Two of these parts close round the winding of a 26 : 2 transformer inside a hand-held heater. They guide its magnetic flux, and they are the heaviest thing in the user's hand.

- Peak flux through the winding: 270 µWb at worst, at 33 kHz and above.
- The winding's former has a bore of at least 20.6 x 45.6 mm and is 36.6 mm long, shared by both halves.
- The finished winding reaches 23.3 mm from the bore's axis on the two sides that the core encloses.
- At least 5 mm must stay open beside it there, for cooling air.
- The closed pair lies in an eight-sided housing, 89 wide and 61 high inside, its corners cut by 11.5 mm. The winding's axis is upright.
- The halves must meet without a gap.
- Quantity: 6,000 a year.

Manganese-zinc ferrite keeps losses low at these frequencies, and I allow it 0.3 T. So 270 µWb needs 900 mm², which a centre leg of 20 x 45 mm gives, with play in the former. The two outer legs and the back are 10 mm thick, because each carries half the flux.

This makes an E, 78 wide and 28.5 high. Its windows are 19 mm wide and 18.5 deep; two facing halves give 37 mm for the 36.6 mm former. Beside the winding 5.7 mm stays open for air.

With square corners the pair would run into the housing's cut corners by almost 3 mm. I bevel them by 6 mm. Across the corner 9.9 mm of ferrite remains, so the flux hardly notices.

The E has one section all along its 45 mm, which suits pressing and firing. The three leg ends are then ground flat together, to close without a gap.

CAD program (OpenSCAD, mm):

```openscad
// Core half.

$fn = 96;

CORE_W = 78;
CORE_H = 28.5;
CORE_T = 45;
CORE_BEVEL = 6;
// Times CORE_T this is 900 mm2: 0.3 T at the peak flux of 270 uWb
CORE_LEG = 20;
CORE_WINDOW = 58;
CORE_DEPTH = 18.5;
CORE_FILLET = 0.5;

module octagon(wide, high, bevel) {
    x = wide / 2;
    y = high / 2;
    polygon([
        [x, -y + bevel], [x, y - bevel],
        [x - bevel, y], [-x + bevel, y],
        [-x, y - bevel], [-x, -y + bevel],
        [-x + bevel, -y], [x - bevel, -y]
    ]);
}

module rounded(r) {
    offset(r = r) offset(delta = -r) children();
}

// Both core halves, seen along their windows.
module core_outline() {
    difference() {
        rounded(CORE_FILLET)
            octagon(CORE_W, 2 * CORE_H, CORE_BEVEL);
        for (side = [-1, 1])
            translate([side * (CORE_WINDOW + CORE_LEG) / 4, 0])
                rounded(CORE_FILLET)
                    square([(CORE_WINDOW - CORE_LEG) / 2, 2 * CORE_DEPTH], center = true);
    }
}

module core() {
    rotate([90, 0, 0])
        linear_extrude(height = CORE_T, center = true)
            intersection() {
                core_outline();
                translate([-CORE_W / 2 - 1, 0])
                    square([CORE_W + 2, CORE_H + 1]);
            }
}

core();
```
